Job: hold the two rear arm roots of a small quadcopter down on its lower deck. The roots are 5 mm thick and butt on the centre line.

Take the midpoint between the two tail spacers as datum, y aft. The spacers are 5.6 mm across, at x = ±7.5, and stand up through your piece; use them to place it. M3 root screws arrive from below at (±8.45, -10.1) and (±16.1, -7.75). The deck is 41 mm wide at the roots and ends about 5 mm behind the spacers. A board stack occupies everything ahead of y = -18.

Thrust of 15 N at each motor, 88 mm from the arm's inner end, loads the outer screw with about 80 N. The screws must tighten without a spanner above. The piece mustn't conduct, because motor wires cross it. Yearly need: 500.

The piece does two jobs: it spreads the screws' pull over both roots, and it finds its place on the two spacers. So the plate covers the 41 mm width over the arms, then steps in to a tongue that reaches back round the spacers.

It is routed from 2 mm phenolic laminate, which doesn't conduct. Four 4.2 mm holes hold knurled press nuts, so the root screws can be driven from below alone.

The spacer holes are 5.7 mm, giving 0.1 mm of clearance. Two of them fix both position and angle, so the nuts land over their screws. Each has a 0.3 mm lead-in on the underside, cut after the plate is turned over, so that it slips onto both spacers together. The front edge bows forward to y = -17 at most, short of the board stack.

The part in CadQuery (millimetres):

```python
"""Rear clamp. The origin is the frame's centre, midway between the four motors, so the brief's datum lies at y = 62; z = 0 is the underside, on the arms."""

import math

import cadquery as cq

MOTOR_X, MOTOR_Y = 84, 75  # the motors' places, from the frame's centre
REAR_SWEEP = 17
PLATE_T = 2
TAIL_POST = (7.5, 62)
HOLE_LEAD = 0.3
PRESS_HOLE = 4.2
ROOT_HOLES = (79, 71)
REAR_CLAMP = [(0, 45, 10), (20.5, 49.5, 3), (20.5, 59, 3), (13, 60, 2), (12, 67, 3.5), (0, 66, 10)]
POST_D = 5.6
POST_SEAT = POST_D + 0.1  # in the arm roots and clamps, which the posts pilot
SIDES = (-1, 1)
DOWNWARD = cq.Plane(origin=(0, 0, 0), xDir=(1, 0, 0), normal=(0, 0, -1))


def pair(x, y):
    return [(-x, y), (x, y)]


REAR_ROOTS = [(side * (MOTOR_X - at * math.cos(math.radians(REAR_SWEEP))),
               MOTOR_Y - at * math.sin(math.radians(REAR_SWEEP)))
              for side in SIDES for at in ROOT_HOLES]


def rounded(corners, thickness):
    """A plate through corners (x, y, radius)."""
    plate = cq.Workplane("XY").polyline([corner[:2] for corner in corners]).close().extrude(thickness)
    for x, y, radius in corners:
        plate = plate.edges(cq.selectors.NearestToPointSelector((x, y, thickness / 2))).fillet(radius)
    return plate


def whole(half):
    """The corners of an outline that is symmetric about x = 0."""
    return half + [(-x, y, r) for x, y, r in reversed(half) if x]


def from_below(places):
    """Places (x, y) on a plate's underside."""
    return [(x, -y) for x, y in places]


clamp = (
    rounded(whole(REAR_CLAMP), PLATE_T)
    .copyWorkplane(cq.Workplane("XY", origin=(0, 0, PLATE_T)))
    .pushPoints(REAR_ROOTS)
    .hole(PRESS_HOLE)
    .copyWorkplane(cq.Workplane(DOWNWARD))
    .pushPoints(from_below(pair(*TAIL_POST)))
    .cskHole(POST_SEAT, POST_SEAT + 2 * HOLE_LEAD, 90)
)

result = clamp
```
